- Front half of a toy robot's shoulder, which doubles as a crane's turret: a round drum with one cheek of the fork for the boom.
- Datum: x outward from the robot's middle, y along the arm, z = 0 at the seam with the rear half, which has the other cheek.
- Trunk: ends at x 55. Its pivot has a 14 mm neck, then a plate 21.8 mm (y) by 16 mm (z), from x 57.2 to 59.6. The shoulder must turn with that plate.
- Boom: flat at z 11 round its 7 mm bolt, at x 96.5, y -18; raised details elsewhere reach z 12. A 9 x 1.5 mm O-ring in its face, in a groove from 9.3 to 13.3 mm across round the bolt, stands 0.3 mm proud and brakes the boom against this half. Bolt head 11 mm across flats, pull up to 700 N.
- Rear half: 2.6 x 8 mm screws arrive at x 61.2, y ±15.
- A curved window, its flange 1.2 mm thick from y 23.2, is held by both halves.
- Arm's moment at the bolt: 0.05 N m. Drops from 850 mm.
- 100,000 a year.

Splitting the shoulder at z = 0 lets it close round the pivot's plate, so nothing has to be threaded over it. The half is moulded in ABS and draws along z.

- The drum has a 28 mm radius and runs from x 55.5 to 67. At each end of the plate a 1.2 mm rib keys it with a gap of 0.15 mm, steps out to a 5.2 mm boss round the screw's pilot hole, and runs on to the drum's outer wall. A solid block in their place would be 6.15 mm thick across the whole drum, among 1.5 mm walls: it would sink and hold up the moulding cycle. A straight rib would miss the boss by 0.15 mm, a slit too thin for the mould's steel. The pilot hole ends some 2 mm under the drum's surface, so that the boss has no thick end to sink either.
- The cheek's inner face is at z 12.3, clear of the boom's raised details. Only a 12.8 mm boss comes down to z 11 and touches the boom.
- The bolt's head sits on a floor 3.5 mm thick: 700 N on about 60 mm² is 12 MPa. The boss passes that pull to the boom on the land inside the ring's groove, only about 24 mm²: 29 MPa, where ABS yields at some 40 MPa. The cheek is solid there and cored elsewhere to a 2 mm skin.
- A groove behind the opening takes the window's flange, which the second half then shuts in.

The part in build123d (millimetres):

```python
"""Crane turret front."""

from math import atan2, cos, radians, sin, tan
from build123d import *

WALL = 1.5
RIB = 1.2
DRAFT = 1
FINE = 0.7
GAP = 0.2
SCREW_FLOOR = 1.6
PILOT = 2.05
SCREW_CLEAR = 2.9
SCREW_WELL = 5.4
BOSS_D = 5.2
HEAD_WELL = 13.6
THREAD = 7
TAP_DRILL = 5.5
BOLT_CLEAR = 7.4
PLAIN = 2.5
LONG_L = 45
THREAD_BOSS = 12
PIVOT_NECK = 14
PIVOT_KEY = (16, 21.8, 2.4)
DRUM_R, DRUM, BOOM_HALF = 28, (55.5, 67), 11
DRUM_SCREWS = [(61.2, -15), (61.2, 15)]
CRANE_PIVOT, WINDOW_H, WINDOW_BACK = (96.5, -18), 13, 23.2
CRANE_FORK, CRANE_ROOT = [(105.2, -28.6, 8.4), (105.2, -12.6, 8.4)], (-19.5, 6)
CRANE_GAP, CRANE_SEAT, CRANE_FRONT, CRANE_REAR = 12.3, 14.5, 16.5, 19  # the fork's cheeks, from its middle
TOP = Plane.XY
SIDE = Plane.YZ
ADD, CUT, TRIM, TOOL = Mode.ADD, Mode.SUBTRACT, Mode.INTERSECT, Mode.PRIVATE
KEEP = Mode.SUBTRACT  # taken out of a hollow before that is cut, so it stays as a rib or boss
CRANE_TAPS = [(TOP, CRANE_PIVOT, -BOOM_HALF, CRANE_SEAT - LONG_L - 0.4, CRANE_SEAT - LONG_L - 0.4, PLAIN)]


def sketch(points, inset=0):
    """A closed outline through corners (u, v) or (u, v, radius), drawn inset inside them."""
    if sum(a[0] * b[1] - b[0] * a[1] for a, b in zip(points, [*points[1:], points[0]])) < 0:
        points = points[::-1]
    corners, arcs = [Vector(p[0], p[1]) for p in points], []
    for k, here in enumerate(corners):
        come, go = (here - corners[k - 1]).normalized(), (corners[(k + 1) % len(corners)] - here).normalized()
        turn = atan2(come.cross(go).Z, come.dot(go))
        side = 1 if turn > 0 else -1
        inward = Vector(-come.Y - go.Y, come.X + go.X).normalized()
        tip = here + inward * (inset / cos(turn / 2))
        r = max(points[k][2] - side * inset, 0.3) if len(points[k]) > 2 and points[k][2] else 0
        reach = r * tan(abs(turn) / 2)
        arcs.append((tip - come * reach, tip + inward * (side * r * (1 / cos(turn / 2) - 1)), tip + go * reach, r))
    edges = []
    for (start, mid, end, r), following in zip(arcs, [*arcs[1:], arcs[0]]):
        if r:
            edges.append(Edge.make_three_point_arc(start, mid, end))
        if (following[0] - end).length > 1e-5:
            edges.append(Edge.make_line(end, following[0]))
    return Face(Wire(edges))


def rect(u0, u1, v0, v1, r=0):
    return [(u0, v0, r), (u1, v0, r), (u1, v1, r), (u0, v1, r)]


def lean(height, draft=DRAFT):
    return abs(height) * tan(radians(draft))


def feature(solid, mode):
    if mode != TOOL:
        add(solid, mode=mode)
    return solid


def pad(plane, points, start, end, mode=ADD, inset=0, draft=DRAFT, edge=0, bevel=0):
    """Extrudes an outline from start to end with draft (negative: it widens); the far edge is rounded or bevelled."""
    levels = [(start, inset), (end, inset + lean(end - start, draft))]
    if bevel:
        knee = end - bevel * (1 if end > start else -1)
        levels[1:] = [(knee, inset + lean(knee - start, draft)), (end, levels[1][1] + bevel)]
    solid = Solid.make_loft([(plane.offset(h) * sketch(points, i)).outer_wire() for h, i in levels], ruled=True)
    if edge:
        solid = solid.fillet(edge, solid.faces().sort_by(Axis(plane.origin, plane.z_dir))[-1 if end > start else 0].edges())
    return feature(solid, mode)


def spin(plane, centre, profile, mode=ADD, inset=0, start=0, arc=360):
    """Revolves a profile of (radius, height) corners about the plane's normal through centre."""
    origin = plane.from_local_coords((*centre, 0))
    radial = plane.x_dir * cos(radians(start)) + plane.y_dir * sin(radians(start))
    section = Plane(origin, radial, radial.cross(plane.z_dir)) * sketch(profile, inset)
    return feature(Solid.revolve(section, arc, Axis(origin, plane.z_dir)), mode)


def rod(plane, centre, d, start, end, mode=ADD, draft=0, edge=0, bevel=0):
    """A round boss or hole, d across at start, with draft towards end (negative: it widens)."""
    r, way = d / 2 - lean(end - start, draft), 1 if end > start else -1
    tip = [(r, end - way * bevel), (r - bevel, end)] if bevel else [(r, end, edge)]
    return spin(plane, centre, [(0, start), (d / 2, start), *tip, (0, end)], mode)


def socket(plane, centre, d, mouth, floor, lead=0.4):
    """A straight hole with a lead-in at its mouth."""
    way = 1 if floor > mouth else -1
    spin(plane, centre, [(0, mouth - way), (d / 2 + lead, mouth - way), (d / 2 + lead, mouth), (d / 2, mouth + way * lead), (d / 2, floor), (0, floor)], CUT)


def screw_pilots(plane, places, meet, floor):
    way, r = 1 if floor > meet else -1, PILOT / 2
    for at in places:
        spin(plane, at, [(0, meet), (r + 0.3, meet), (r, meet + way * 0.3), (r - lean(floor - meet, FINE), floor), (0, floor)], CUT)


def tap(holes):
    """Threaded holes (plane, place, mouth, end of the thread, floor of the drilling, depth of the plain bore before the thread)."""
    for plane, at, mouth, end, floor, plain in holes:
        if plain:
            socket(plane, at, THREAD + GAP, mouth, mouth + (plain if end > mouth else -plain), 0.25)
            rod(plane, at, THREAD, mouth, end, CUT)
        else:
            socket(plane, at, THREAD, mouth, end, 0.5)
        if floor != end:
            rod(plane, at, TAP_DRILL, end, floor, CUT)


def drum_body(side, inset):
    x0, x1 = DRUM[0] + inset, DRUM[1] - inset * 1.25
    spin(SIDE, (0, 0), [(0, x0 - 0.1), (DRUM_R - inset, x0 - 0.1, 0.8), (DRUM_R - inset, x1 + 0.1, 2.6 - inset), (0, x1 + 0.1)], start=-90 * side)
    pad(TOP, rect(x0, x1, -30, 30), 0, side * 30, TRIM, draft=FINE)


def drum_ribs(side, screws_enter):
    """Ribs that key the pivot in a turret's half, and its screw bosses."""
    _, long, thick = PIVOT_KEY
    pad(TOP, rect(DRUM[0] + WALL + thick + 2 * GAP, DRUM[1], -RIB / 2, RIB / 2), 0, side * 30, KEEP, draft=-FINE)
    for x, y in DRUM_SCREWS:
        way = 1 if y > 0 else -1
        key, half_rib = way * (long / 2 + 0.15), way * RIB / 2
        if screws_enter:
            pad(TOP, rect(*DRUM, key, y + way * 4), 0, side * 30, KEEP, draft=-FINE)
        else:  # a rib keys the pivot, steps out to the screw's boss and runs on to the drum's outer wall
            step = x - 2
            pad(TOP, [(DRUM[0], key), (step + RIB, key), (step + RIB, y - half_rib), (DRUM[1], y - half_rib),
                      (DRUM[1], y + half_rib), (step, y + half_rib), (step, key + way * RIB), (DRUM[0], key + way * RIB)],
                0, side * 30, KEEP, draft=-FINE)
            rod(TOP, (x, y), BOSS_D, 0, side * 30, KEEP, draft=-FINE)


def drum_holes(side, screws_enter):
    rod(SIDE, (0, 0), PIVOT_NECK + 0.1, DRUM[0] - 1, DRUM[0] + WALL + 0.5, CUT)
    for at in DRUM_SCREWS:
        if screws_enter:
            rod(TOP, at, SCREW_CLEAR, 0, side * SCREW_FLOOR, CUT)
            rod(TOP, at, SCREW_WELL - 0.2, side * SCREW_FLOOR, side * DRUM_R, CUT, draft=-FINE)
        else:
            screw_pilots(TOP, [at], 0, side * 21)  # close under the drum's skin, so that the boss has no thick end


side = 1

(top, wider), inside = (CRANE_FRONT, 0) if side > 0 else (-CRANE_REAR, 0.8), side * CRANE_GAP
cheek = lambda root: [(root + wider, CRANE_ROOT[0]), *CRANE_FORK, (root + wider, CRANE_ROOT[1])]
with BuildPart() as half:
    drum_body(side, 0)
    pad(TOP, cheek(DRUM[1] - 2.5), inside, top, inset=-wider, edge=0.8)
    with BuildPart(mode=CUT):
        drum_body(side, WALL)
        drum_ribs(side, side < 0)
        pad(TOP, cheek(DRUM[1] - 1.2), inside, top - side * 2, inset=WALL - wider)
        if side > 0:
            pad(TOP, rect(CRANE_PIVOT[0] - HEAD_WELL / 2 - WALL, CRANE_FORK[0][0], -30, 0), inside, top, KEEP, draft=-FINE)  # solid round the bolt's head
    drum_holes(side, side < 0)
    rod(TOP, CRANE_PIVOT, THREAD_BOSS + 0.8, top - side * 1.5, side * BOOM_HALF, draft=FINE, bevel=0.4)  # the boom's ring runs on this boss
    if side > 0:
        rod(TOP, CRANE_PIVOT, HEAD_WELL, CRANE_SEAT, top, CUT)
        rod(TOP, CRANE_PIVOT, BOLT_CLEAR, BOOM_HALF, CRANE_SEAT, CUT, draft=-FINE)
    else:
        rod(TOP, CRANE_PIVOT, THREAD_BOSS + 0.3, top, CRANE_TAPS[0][3], draft=DRAFT, bevel=0.4)
        tap(CRANE_TAPS)
    pad(TOP, rect(DRUM[0] + 2.4, DRUM[1] - 2.9, 22, 30), 0, side * WINDOW_H, CUT, draft=FINE)
    pad(TOP, rect(DRUM[0] + 1, DRUM[1] - 1.2, WINDOW_BACK - 0.3, WINDOW_BACK + 1.5), 0, side * (WINDOW_H - 4), CUT, draft=FINE)

result = half.part
```
